- A terminal that brings current out of a resin-moulded rectifier and into a circuit board.
- Datum: the point on its axis level with the upper face of the copper flange that holds it.
- Flange: 0.6 mm thick, with a fork 1.5 mm wide, open to the front, whose prongs end 0.9 mm past the axis. The terminal is laid in from the front.
- Below the datum: the resin's underside at 1.8 mm, then feet reaching another 1.6 mm. At least 20 mm must remain usable below the feet.
- Board hole: 1.4 to 1.6 mm, plated, soldered.
- Above the datum: another live conductor at 1.5 mm; keep 0.7 mm away. The resin's front is 2.1 mm from the axis; keep 0.9 mm inside.
- Loads: 23 N straight pull downwards; 11 A rms.
- Yearly need: 6,000,000.

The smallest hole is 1.4 mm, so I take 1.25 mm copper wire, which leaves room for tin. It has 1.23 mm², or 9 A/mm² at 11 A.

Solder alone shouldn't carry the pull, so the top is upset into a flat head, 2.2 mm across and 0.5 mm thick, which cannot pass the 1.5 mm fork. It bears on about 0.7 mm² of copper: 23 N gives 33 MPa. The head stops 1.0 mm short of both the resin's front and the conductor above.

Cold heading suits this shape. The head uses only about 1.5 mm of wire, little more than one diameter, so it upsets without buckling. A 0.1 mm radius under the head eases the corner and still clears the fork.

The wire runs 26.8 mm down from the head, which leaves 23.4 mm below the feet. The outside end is tinned for soldering.

CAD program (build123d, mm):

```python
"""Lead. A headed wire; its origin is under the head."""

from build123d import *

WALL = 1.2  # resin below the flange
LEAD_D = 1.25  # bare wire; the KBU outline's 1.2 to 1.3 holds over the tin
LEAD_OUT = 25
HEAD_D, HEAD_H, HEAD_R, NECK_R = 2.2, 0.5, 0.15, 0.1  # flat head that anchors a lead
PLATE_T = 0.6
SEAT_Y = WALL + PLATE_T  # where a lead's head bears
out = LEAD_OUT

with BuildPart() as part:
    Cylinder(HEAD_D / 2, HEAD_H, align=(Align.CENTER, Align.CENTER, Align.MIN))
    fillet(part.edges().filter_by(GeomType.CIRCLE), HEAD_R)
    Cylinder(LEAD_D / 2, SEAT_Y + out, align=(Align.CENTER, Align.CENTER, Align.MAX))
    fillet(part.edges().filter_by(GeomType.CIRCLE).filter_by_position(Axis.Z, 0, 0).sort_by(SortBy.RADIUS)[0], NECK_R)

result = part.part
```
